This disc holds the three wire posts of an electron source and insulates them from an earthed flange. Underside at z = 0, trap axis at x = y = 0.

- Seat in the flange: 28.1 mm bore, 4 mm deep, with a flat at x = -12.2 mm and R3 corners. Its floor is a ledge outside a 24 mm circle. The disc must fit only one way round.
- Posts: 1.3 mm Kovar wire at (-4, -3.4), (4, -5.1) and (4, 5.1). They must stand firm while sockets below them are pushed onto pins.
- An insulating ring, 22 mm outside and 17.7 mm bore, stands at z = 2.5 and must be centred by the disc. It presses down with 8 N.
- A clip bears at z = 2.5 on the +x edge, outside a radius of 11.7 mm.
- Vacuum, 250 °C bake, posts carrying 1.5 A.
- Quantity: 300 a year.

The posts need an insulator that survives a hot filament and a rigid, clean joint. Alumina does both, because the posts can be brazed into metallised holes. The disc is pressed with its holes, fired, then ground only where it locates: underside, shoulder, rim and the boss's side.

It is 28 mm across, 0.05 mm clear of the seat round the curve, with a flat at 12 mm that keys it. It is 2.5 mm thick, to meet the insulating ring and the clip.

A boss 17.5 mm across and 1.5 mm high centres the ring within 0.1 mm. The post holes pass through the boss too, so each braze is 4 mm long instead of 2.5 and holds the post better when the sockets are plugged. Holes of 1.45 mm leave 0.075 mm round the wire for the braze.

CAD program (build123d, mm):

```python
"""Filament disc. As fired, it has stock on the faces that are ground."""

from build123d import *

SEAT_CORNER_R = 3
DISC_D, DISC_T, DISC_FLAT, DISC_BOSS_H = 28, 2.5, 12, 1.5
POST_X, POST_Y, COMMON_Y, POST_HOLE_D = 4, 5.1, -3.4, 1.45
GATE_D = 17.5
ON_BASE = (Align.CENTER, Align.CENTER, Align.MIN)
POST_XY = [(-POST_X, COMMON_Y), (POST_X, -POST_Y), (POST_X, POST_Y)]


def keyed_outline(d, flat):
    """A circle with a flat toward -x."""
    with BuildSketch() as outline:
        Circle(d / 2)
        split(bisect_by=Plane.YZ.offset(-flat))
        fillet(outline.vertices().group_by(Axis.X)[0], SEAT_CORNER_R)
    return outline.sketch


stock = 0

with BuildPart() as disc:
    with BuildSketch(Plane.XY.offset(-stock)):
        add(keyed_outline(DISC_D + 2 * stock, DISC_FLAT))
    extrude(amount=DISC_T + 2 * stock)
    Cylinder(GATE_D / 2 + stock, DISC_T + DISC_BOSS_H, align=ON_BASE)
    with Locations(*POST_XY):
        Hole(POST_HOLE_D / 2)

result = disc.part
```
